We need 1,600 a year of the fixed half of a hand-folded drone arm's hinge. The datum is the centre of the hinge's end face, with the arm pointing outward. Inboard, the part sits in a 44 mm bore that runs from 36 to 80 mm, held by M4 screws at 56 and 70 mm, above and below. The arm's tongue, 16 mm thick and rounded to 14 mm about the pin, swings up to 137° on a vertical 6 mm pin, 26 mm long, 18.5 mm toward the folding side. A locking sleeve with a 56 x 4 trapezoidal thread, shallower than usual with a bore of 53.8 mm over its crests, engages between 23.5 and 33 mm inboard and has a 53.1 mm plain bore beyond. Two 5.5 mm power leads, with 12 mm plugs, and a thin signal lead pass through. The rotor lifts 210 N, 475 mm out.

Spigot, thread and nose share one axis, so the fork is turned from 6061-T6 and only the hinge details are milled. The spigot is 43.92 mm across and 42 mm long. Its 36 mm hollow leaves 4 mm of wall for the M4 threads. At the first screws, 210 × (475 + 56) = 112 N m over about 4,000 mm³ gives 28 MPa.

The thread stands next to the spigot, and the nose beyond it is 53 mm across, so the sleeve slides over the nose before it engages. A slot 16.2 mm wide and 22 mm deep takes the tongue with 0.1 mm on each side. Notches outside bring the cheeks down to 4.9 mm, level with the pin's ends. The pin's hole is reamed.

The pin lies off centre, which leaves room on the other side for a 21 mm passage; the plugs go through it one at a time. The flat end face stops the arm when it opens. Tumbling takes off the sharp edges that could cut a lead, and anodising follows.

The model, in FreeCAD:

```python
"""Hinge fork."""

import math
import FreeCAD as App
import Part
from FreeCAD import Vector

THREAD_ANGLE = 30  # of the coarse threads that a hand works
X = Vector(1, 0, 0)
Z = Vector(0, 0, 1)


def turned(profile):
    """Revolves a profile of (radius, x) about the x axis."""
    points = [Vector(x, r, 0) for r, x in profile]
    return Part.Face(Part.makePolygon(points + points[:1])).revolve(Vector(0, 0, 0), X, 360)


def cut_thread(body, form, root, start, turns):
    """Cuts a right-hand trapezoidal groove about the x axis, from its y. form: pitch, depth, width at the root."""
    pitch, deep, tip = form
    mouth, wide = root + deep + 0.1, tip / 2 + (deep + 0.1) * math.tan(math.radians(THREAD_ANGLE / 2))
    corners = [Vector(root, 0, -tip / 2), Vector(mouth, 0, -wide), Vector(mouth, 0, wide), Vector(root, 0, tip / 2)]
    section = Part.makePolygon(corners + corners[:1])
    turn = Part.Wire(Part.makeHelix(pitch, pitch, root)).makePipeShell([section], True, True)
    turn.Placement = App.Placement(Vector(0, 0, 0), App.Rotation(Vector(0, 1, 0), Z, X))
    for k in range(turns):
        body = body.cut(turn.translated(X * (start + k * pitch)))
    return body


def hole(at, along, d, depth):
    """One hole, from its mouth inward."""
    return Part.makeCylinder(d / 2, depth, Vector(*at), along)


ROOT_FROM = 36
ROOT_BORE = 44
FORK_SCREWS = (56, 70)
LOCK_D = 56
LOCK_PITCH = 4
LOCK_THREAD = (-36, -23.5)
LOCK_FORM = (LOCK_PITCH, 1.3, 1.75)
FORK_ROOT = LOCK_D / 2 - LOCK_FORM[1]
FORK_GROOVE = -41.6
PILOT_D, HOLLOW_D = 53, 36
PIN_Y = 18.5
PIN_D = 6
PIN_LONG = 26
KNUCKLE_R, KNUCKLE_FILLET, TONGUE_T, TONGUE_PLAY = PILOT_D / 2 - PIN_Y, 4.2, 16, 0.2
HINGE_BORE, HINGE_BORE_Y = 21, -6.5  # folded, the leads lie round the tongue at three times their diameter
NOTCH_DEEP = 17
NOTCH_Y = 6.5
SLOT_DEEP = 22
FORK_FLOOR = -24
SPIGOT_TO = 78
NOSE_TO = KNUCKLE_R + 1
FORK_SPIGOT = [(ROOT_BORE / 2 - 0.84, -SPIGOT_TO), (ROOT_BORE / 2 - 0.04, -SPIGOT_TO + 0.8), (ROOT_BORE / 2 - 0.04, -ROOT_FROM), (LOCK_D / 2, -ROOT_FROM)]
FORK_NOSE = [(LOCK_D / 2, LOCK_THREAD[1]), (PILOT_D / 2, -SLOT_DEEP), (PILOT_D / 2, NOSE_TO)]
FORK_IN = [(HOLLOW_D / 2 + 0.5, -SPIGOT_TO), (HOLLOW_D / 2, -SPIGOT_TO + 0.5), (HOLLOW_D / 2, FORK_FLOOR)]


def past_knuckle():
    """In plan, what lies beyond the hinge face, less the knuckle."""
    r = KNUCKLE_R
    base = PIN_Y - math.sqrt((r + KNUCKLE_FILLET) ** 2 - KNUCKLE_FILLET**2)
    pin, centre = Vector(0, PIN_Y, 0), Vector(KNUCKLE_FILLET, base, 0)
    blend = pin + (centre - pin).normalize() * r
    top, start = Vector(0, PIN_Y + r, 0), Vector(0, base, 0)

    def arc(a, b, c, radius):
        return Part.Arc(a, c + ((a + b) * 0.5 - c).normalize() * radius, b).toShape()

    corners = [top, Vector(0, 36, 0), Vector(r + 2, 36, 0), Vector(r + 2, -30, 0), Vector(0, -30, 0), start]
    lines = [Part.LineSegment(a, b).toShape() for a, b in zip(corners, corners[1:])]
    return Part.Face(Part.Wire([arc(start, blend, centre, KNUCKLE_FILLET), arc(blend, top, pin, r)] + lines))


def knuckle_notch(way):
    """The notch that thins a cheek from outside, down to the pin's end. way: 1 for the upper cheek, -1 for the lower."""
    low = PIN_LONG / 2 if way > 0 else -PIN_LONG / 2 - 20
    notch = Part.makeBox(2 * NOTCH_DEEP, 30 - NOTCH_Y, 20, Vector(-NOTCH_DEEP, NOTCH_Y, low))
    corner = [e for e in notch.Edges if abs(e.CenterOfMass.x + NOTCH_DEEP) < 1e-4 and abs(e.CenterOfMass.y - NOTCH_Y) < 1e-4]
    return notch.makeFillet(KNUCKLE_FILLET, corner)


def tongue_slot():
    wide = TONGUE_T + TONGUE_PLAY
    slot = Part.makeBox(2 * SLOT_DEEP, LOCK_D / 2, wide, Vector(-SLOT_DEEP, 0, -wide / 2))
    return slot.makeFillet(KNUCKLE_FILLET, [e for e in slot.Edges if abs(e.Length - LOCK_D / 2) < 1e-4])


def fork_holes():
    screws = [hole((-back, 0, way * ROOT_BORE / 2), Z * -way, 4, 6) for back in FORK_SCREWS for way in (1, -1)]
    return screws + [hole((0, PIN_Y, PIN_LONG / 2), Z * -1, PIN_D, PIN_LONG)]


def lead_way(floor, end):
    """The leads' way through a half of the hinge, from the floor of its hollow."""
    return hole((floor, HINGE_BORE_Y, 0), X, HINGE_BORE, end - floor)


part = turned(FORK_SPIGOT + FORK_NOSE + [(0, NOSE_TO), (0, FORK_FLOOR)] + FORK_IN[::-1])
part = part.cut(tongue_slot())
part = part.cut(past_knuckle().translated(Z * -30).extrude(Z * 60))
for way in (1, -1):
    part = part.cut(knuckle_notch(way))
for tool in fork_holes() + [lead_way(FORK_FLOOR, KNUCKLE_R)]:
    part = part.cut(tool)
part = cut_thread(part, LOCK_FORM, FORK_ROOT, FORK_GROOVE, 5)

result = part
Part.show(result)
```
